- A pair of these cranks, one on each side of a servo, turns the servo's motion into a push on a pin.
- Datum: the servo's output axis.
- Seat: a flat disc 23 mm across, with eight M2 screws on a 16 mm circle. A centring boss of 8 mm stands 1.5 mm proud of the seat, with a screw head 4.7 mm across and 1.4 mm high on top.
- The pin's axis is 37.5 mm from the datum. The pin ends in a 5.97 mm spigot, 2.7 mm long, behind a shoulder; an M4 screw clamps the crank to it.
- Nothing but screw heads may stand out beyond the crank.
- Loads: the servo drives only one crank of the pair, with up to 3.1 N m at stall; the other turns on a free idler. Each takes 100 N along its length when the linkage is locked.
- Fourteen a year.

Both interfaces are flat and parallel, so the crank is one plate of 3 mm 6061-T6, laser-cut. That thickness covers the 2.7 mm spigot, so the screw clamps the plate and not the pin's end. It also hides the boss and its screw head, 2.9 mm together.

The pin's hole is reamed to 6 mm, because play there would show at the far end of the linkage. The horn holes are 2.2 mm, and an 8.2 mm hole fits the boss.

The hub's radius is 12 mm, which leaves 2.9 mm outside the screw holes. The eye's radius is 8.5 mm, and straight flanks join the two. At stall the driven crank pushes the pin with 3.1 N m / 37.5 mm = 83 N, about 10 MPa in bending at the screw holes. The locked 100 N gives 3 MPa beside the pin.

The part in CadQuery (millimetres):

```python
"""Spread crank. The servo's output axis is z, and the pin's hole lies on +x."""

import math
import cadquery as cq

PLATE = 3.04
CLEAR = {2: 2.2, 2.5: 2.7, 3: 3.4, 4: 4.2, 5: 5.3, 6: 6.2}
SMALL = dict(circle=16, screw=2, pilot=8)  # Dynamixel MX-28
HORN_HOLES = 8
SPIGOT = 6
SPREAD_CRANK = 37.5
SPREAD_HUB = 12
EYE_R = 8.5


def polar(r, angle, start=(0, 0)):
    return start[0] + r * math.cos(math.radians(angle)), start[1] + r * math.sin(math.radians(angle))


def crank_blank(servo, hub, throw, eye, thickness):
    """A crank from a servo's horn to a pin, with its pilot and horn holes."""
    lean = math.degrees(math.acos((hub - eye) / throw))
    return (
        cq.Workplane("XY")
        .moveTo(*polar(hub, lean))
        .threePointArc((-hub, 0), polar(hub, -lean))
        .lineTo(*polar(eye, -lean, (throw, 0)))
        .threePointArc((throw + eye, 0), polar(eye, lean, (throw, 0)))
        .close()
        .moveTo(0, 0)
        .circle(servo["pilot"] / 2 + 0.1)
        .polarArray(servo["circle"] / 2, 0, 360, HORN_HOLES)
        .circle(CLEAR[servo["screw"]] / 2)
        .moveTo(throw, 0)
        .circle(SPIGOT / 2)
        .extrude(thickness)
    )


result = crank_blank(SMALL, SPREAD_HUB, SPREAD_CRANK, EYE_R, PLATE)
```
